This part is the hand of a robot that carries 150 mm wafers, 0.03 kg each, by suction on their backs. Measure from the middle of its four M5 wrist screws, 20 mm along by 28.5 mm across, on the flat underside. The wafer's centre lies 94.5 mm ahead, and the part under it enters a 4.1 mm gap between wafers with 0.8 mm free on each side. Air at 70 kPa below room pressure is drawn out at the datum, through a cover strip 0.5 mm thick and 18 mm wide that must lie flush in the underside, from 9 mm behind to 62 mm ahead, with corner radii of 4 mm behind and 8 mm in front. The part alone may measure 170 x 55 x 6 mm and weigh 85 g. It must take 5 N at the tip without lasting bend, and wafers at 200 °C. The shop, which has no kiln, makes 200 a year.

The gap sets a 2 mm blade, with 1 mm free on each side. The screws get a 5 mm tang, stepped up on the wafer side so that the underside stays flat. Steel would exceed the mass limit and ceramic needs a kiln, so it is titanium grade 2, milled from plate and ground.

A recess 0.6 mm deep takes the strip, 0.1 mm of glue and 0.2 mm of play a side. Above it runs an 8 mm channel, which leaves a 5 mm lap for the strip and a 0.8 mm roof under the wafer. Four 1.8 mm ports pierce the roof and pull with 10.2 mm² x 0.07 N/mm² = 0.71 N.

The root has 21 mm⁴ without the strip, so 5 N at the end of the 116 mm blade gives 5 x 116 x 1.1 / 21 = 30 MPa, against a yield of 275 MPa cold and about half that at 200 °C. A 0.5 mm radius eases the notch there. The tip slopes at 12 degrees to 0.94 mm, to lead in under the wafer's rim.

The model, in FreeCAD:

```python
"""Paddle.

X runs from the tip to the tang, with zero at the shoulder between them, 18.5 mm ahead of the middle of the wrist screws.
Y runs across from the centre line, Z up from the underside.
"""

import math
import FreeCAD as App
import Part
from FreeCAD import Vector

BLADE_L = 116
BLADE_W = 50
BLADE_T = 2  # leaves 1 a side between 150 mm wafers in a cassette; sags 0.05 at the tip with one on it
TIP_CLIP = 4
BEVEL_L = 5
BEVEL_ANGLE = 12  # lead-in under the wafer's rim
SIDE_CHAMFER = 0.8
TANG_L = 34
TANG_W = 41
TANG_T = 5  # one flat underside with the blade
TANG_CLIP = 3
BORE_D = 6
BORE_X = 18.5
BORE_PITCH = (20, 28.5)
PORT_D = 1.8
PORT_X = -28.75
PORT_PITCH = (11.5, 5)
CHANNEL_W = 8
ROOF_T = 0.8  # between channel and wafer face
LEDGE_W = 5  # the cover strip's lap all round the channel
COVER_T = 0.5
COVER_RADII = (8, 4)  # at the ports and at the inlet, so that it goes in one way only
COVER_PLAY = 0.2  # a side in its recess
BOND_T = 0.1  # heat-cured, low-outgassing epoxy for 250 C; suction draws the joint shut
EDGE_R = 0.5  # round the top of the tang
CREST_R = 0.4  # along the top of the step
ROOT_R = 0.5  # at the foot of the step
NOSE_R = 0.3  # on the leading edge
CORNER_R = 0.6  # upright corners
SHOULDER_R = 0.8  # the cutter's radius between blade and tang
BORE_BREAK = 0.2  # upper mouths of the bolt bores
UNDER_BREAK = 0.3  # outline, bolt bores and recess on the underside
TIP_T = BLADE_T - BEVEL_L * math.tan(math.radians(BEVEL_ANGLE))
PORT_FAR_X = PORT_X - PORT_PITCH[0] / 2
CHANNEL_L = BORE_X - PORT_FAR_X  # between the centres of its ends
CHANNEL_DEPTH = BLADE_T - ROOF_T
RECESS_DEPTH = COVER_T + BOND_T
COVER_W = CHANNEL_W + 2 * LEDGE_W
HALF_OUTLINE = [
    (-BLADE_L, BLADE_W / 2 - TIP_CLIP),
    (TIP_CLIP - BLADE_L, BLADE_W / 2),
    (0, BLADE_W / 2),
    (0, TANG_W / 2),
    (TANG_L - TANG_CLIP, TANG_W / 2),
    (TANG_L, TANG_W / 2 - TANG_CLIP),
]
OUTLINE = [(x, -y) for x, y in HALF_OUTLINE] + HALF_OUTLINE[::-1]
SHOULDERS = [(0, -TANG_W / 2), (0, TANG_W / 2)]


def rounded_face(corners):
    """A polygon's face from its corners, each a point and a radius (0 for a sharp one)."""
    ends = []
    for i, (p, r) in enumerate(corners):
        if r == 0:
            ends.append((p, None, p))
            continue
        u = (corners[i - 1][0] - p).normalize()
        v = (corners[(i + 1) % len(corners)][0] - p).normalize()
        half = u.getAngle(v) / 2
        reach = r / math.tan(half)
        middle = p + (u + v).normalize() * (r / math.sin(half) - r)
        ends.append((p + u * reach, middle, p + v * reach))
    edges = []
    for i, (start, middle, end) in enumerate(ends):
        edges.append(Part.LineSegment(ends[i - 1][2], start).toShape())
        if middle is not None:
            edges.append(Part.Arc(start, middle, end).toShape())
    return Part.Face(Part.Wire(edges))


def edges_at(shape, z):
    """The edges that lie at height z."""
    return [e for e in shape.Edges if abs(e.CenterOfMass.z - z) < 1e-5]


def grid(x, pitch):
    """Four points about (x, 0) on the underside."""
    return [Vector(x + i * pitch[0] / 2, j * pitch[1] / 2, 0) for i in (-1, 1) for j in (-1, 1)]


def cover_plan(inlet_x, play):
    """The cover strip's outline, grown by the play."""
    y = COVER_W / 2 + play
    x_min = inlet_x - CHANNEL_L - y
    x_max = inlet_x + y
    return rounded_face([
        (Vector(x_min, -y, 0), COVER_RADII[0] + play),
        (Vector(x_max, -y, 0), COVER_RADII[1] + play),
        (Vector(x_max, y, 0), COVER_RADII[1] + play),
        (Vector(x_min, y, 0), COVER_RADII[0] + play),
    ])


# Plate of the tang's thickness, with four clipped corners and two shoulders
plan = rounded_face([
    (Vector(*corner, 0), SHOULDER_R if corner in SHOULDERS else CORNER_R) for corner in OUTLINE
])
paddle = plan.extrude(Vector(0, 0, TANG_T))
paddle = paddle.makeFillet(EDGE_R, edges_at(paddle, TANG_T))
paddle = paddle.makeChamfer(UNDER_BREAK, edges_at(paddle, 0))

# Side profile: nose, bevel, wafer face and step
side = rounded_face([
    (Vector(-BLADE_L, -BLADE_W, 0), 0),
    (Vector(TANG_L, -BLADE_W, 0), 0),
    (Vector(TANG_L, -BLADE_W, TANG_T), 0),
    (Vector(ROOT_R, -BLADE_W, TANG_T), CREST_R),
    (Vector(ROOT_R, -BLADE_W, BLADE_T), ROOT_R),
    (Vector(BEVEL_L - BLADE_L, -BLADE_W, BLADE_T), 0),
    (Vector(-BLADE_L, -BLADE_W, TIP_T), NOSE_R),
])
paddle = paddle.common(side.extrude(Vector(0, 2 * BLADE_W, 0)))

# Chamfers along the blade's long edges
for y in (-BLADE_W / 2, BLADE_W / 2):
    diamond = Part.makePolygon([
        Vector(-BLADE_L, y + SIDE_CHAMFER, BLADE_T),
        Vector(-BLADE_L, y, BLADE_T + SIDE_CHAMFER),
        Vector(-BLADE_L, y - SIDE_CHAMFER, BLADE_T),
        Vector(-BLADE_L, y, BLADE_T - SIDE_CHAMFER),
        Vector(-BLADE_L, y + SIDE_CHAMFER, BLADE_T),
    ])
    paddle = paddle.cut(Part.Face(diamond).extrude(Vector(BLADE_L, 0, 0)))

# Bolt bores, broken at both mouths
for point in grid(BORE_X, BORE_PITCH):
    paddle = paddle.cut(Part.makeCylinder(BORE_D / 2, TANG_T, point))
for z, size in ((TANG_T, BORE_BREAK), (0, UNDER_BREAK)):
    mouths = [e for e in edges_at(paddle, z) if e.isClosed()]
    paddle = paddle.makeChamfer(size, mouths)

# Recess for the cover strip; its lead-in takes the spare glue
recess = cover_plan(BORE_X, COVER_PLAY).extrude(Vector(0, 0, RECESS_DEPTH))
paddle = paddle.cut(recess)
bounds = recess.BoundBox
bounds.enlarge(UNDER_BREAK)
paddle = paddle.makeChamfer(UNDER_BREAK, [e for e in edges_at(paddle, 0) if bounds.isInside(e.CenterOfMass)])

# Vacuum channel, and the suction ports through its roof
r = CHANNEL_W / 2
channel = Part.Wire([
    Part.LineSegment(Vector(PORT_FAR_X, -r, 0), Vector(BORE_X, -r, 0)).toShape(),
    Part.Arc(Vector(BORE_X, -r, 0), Vector(BORE_X + r, 0, 0), Vector(BORE_X, r, 0)).toShape(),
    Part.LineSegment(Vector(BORE_X, r, 0), Vector(PORT_FAR_X, r, 0)).toShape(),
    Part.Arc(Vector(PORT_FAR_X, r, 0), Vector(PORT_FAR_X - r, 0, 0), Vector(PORT_FAR_X, -r, 0)).toShape(),
])
paddle = paddle.cut(Part.Face(channel).extrude(Vector(0, 0, CHANNEL_DEPTH)))
for point in grid(PORT_X, PORT_PITCH):
    paddle = paddle.cut(Part.makeCylinder(PORT_D / 2, TANG_T, point))

result = paddle
Part.show(result)
```
